Design the body that holds a two-piston solvent pump's camshaft and pistons in line. From the shaft's axis, in mm: bearings 26 across and 8 wide have their outer faces 44 to each side. Cam rings 37 across run with a 5 mm throw at 22 to each side. Each drives an 18 mm crosshead forward through a pressed-in liner, 20 across, lying from 26.5 to 51.5. Pump heads seat at 64, each centred by a 20 mm spigot 2 long and held by two M4 screws 31 apart. A cradle 34.5 below takes M4 screws at 32 and 56 forward, 38 to each side. An M2 screw holds a sensor on one bearing face, 22 forward and 12 up. Each piston pushes with up to 120 N at 64 rpm. We build 300 a year.

Alignment matters more than strength here, so bearings and pistons share one aluminium block, 96 x 88 x 56.5 mm, milled and left bare, as anodising would tighten the bearing seats.

A 50 x 68 mm window runs right through it. The cam rings sweep a radius of 18.5 + 5 = 23.5 mm, which leaves 1.5 mm front and rear, and the cams can be lowered in before the shaft is pushed through. The window's corners have a 6.5 mm radius for the cutter.

That leaves side walls of 10 mm: an 8 mm deep bearing seat and a 2 mm shoulder with a 22 mm hole, which touches only the outer ring. The front wall is 39 mm thick. Each 20 mm bore runs from the front face to a 1.5 mm shoulder, so liner and head spigot are centred by the same cut. Lead-ins of 0.5 mm help the liners and bearings to press in straight.

Head, cradle and sensor screws go into blind threads.

CAD program (FreeCAD, mm):

```python
"""Pump frame."""

import FreeCAD as App
import Part
from FreeCAD import Vector

PITCH = {2: 0.4, 3: 0.5, 4: 0.7, 5: 0.8, 6: 1, 8: 1.25, 10: 1, 12: 1}  # M10 and M12 are fine threads
UP = Vector(0, 0, 1)
REAR = Vector(-1, 0, 0)
LEFT = Vector(0, -1, 0)
BOTH = (-1, 1)
PISTON_Y = 22
FRAME_X, FRAME_HALF, FRAME_Z, FRAME_WINDOW = (-32, 64), 44, (-34.5, 22), (25, 34)
FRAME_SCREWS = [(x, y) for x in (32, 56) for y in (-38, 38)]
CROSSHEAD_D = 18
LINER_D = 20
LINER_FROM = 26.5
HEAD_SCREWS = 31
MAIN_BEARING = (10, 26, 8, 15.1)
TIGHT = 0.012
LEAD_IN = 0.5
INDEX_AT = (22, 0)


def block(xs, ys, zs):
    return Part.makeBox(xs[1] - xs[0], ys[1] - ys[0], zs[1] - zs[0], Vector(xs[0], ys[0], zs[0]))


def drill(shape, points, way, d, depth):
    return shape.cut([Part.makeCylinder(d / 2, depth, p, way) for p in points])


def tap(shape, points, way, size, depth):
    """A blind thread, with the core hole two pitches deeper."""
    shape = drill(shape, points, way, size, depth)
    return drill(shape, points, way, size - PITCH[size], depth + 2 * PITCH[size])


def window(shape, size, zs, radius):
    tool = block((-size[0] / 2, size[0] / 2), (-size[1] / 2, size[1] / 2), zs)
    corners = [e for e in tool.Edges if e.BoundBox.ZLength > 1]
    return shape.cut(tool.makeFillet(radius, corners))


def countersink(shape, points, way, d, lead):
    """A lead-in at the mouth of a bore."""
    return shape.cut([Part.makeCone(d / 2 + lead, d / 2, lead, p, way) for p in points])


def at_z(points, z):
    return [Vector(x, y, z) for x, y in points]


def at_x(points, x):
    return [Vector(x, y, z) for y, z in points]


HEAD_HOLES = [(s * PISTON_Y + v * HEAD_SCREWS / 2, 0) for s in BOTH for v in BOTH]

frame = block(FRAME_X, (-FRAME_HALF, FRAME_HALF), FRAME_Z)
frame = window(frame, (2 * FRAME_WINDOW[0], 2 * FRAME_WINDOW[1]), FRAME_Z, 6.5)
for s in BOTH:
    mouth = [Vector(0, s * FRAME_HALF, 0)]
    inward = Vector(0, -s, 0)
    frame = drill(frame, mouth, inward, MAIN_BEARING[1] - TIGHT, MAIN_BEARING[2])
    frame = drill(frame, mouth, inward, 22, FRAME_HALF)
    frame = countersink(frame, mouth, inward, MAIN_BEARING[1] - TIGHT, LEAD_IN)
mouths = [Vector(FRAME_X[1], s * PISTON_Y, 0) for s in BOTH]
frame = drill(frame, mouths, REAR, CROSSHEAD_D + 0.5, FRAME_X[1])
frame = drill(frame, mouths, REAR, LINER_D, FRAME_X[1] - LINER_FROM)
frame = countersink(frame, mouths, REAR, LINER_D, LEAD_IN)
frame = tap(frame, at_x(HEAD_HOLES, FRAME_X[1]), REAR, 4, 12)
frame = tap(frame, at_z(FRAME_SCREWS, FRAME_Z[0]), UP, 4, 11)
frame = tap(frame, [Vector(INDEX_AT[0], FRAME_HALF, INDEX_AT[1] + 12)], LEFT, 2, 5)

result = frame
Part.show(result)
```
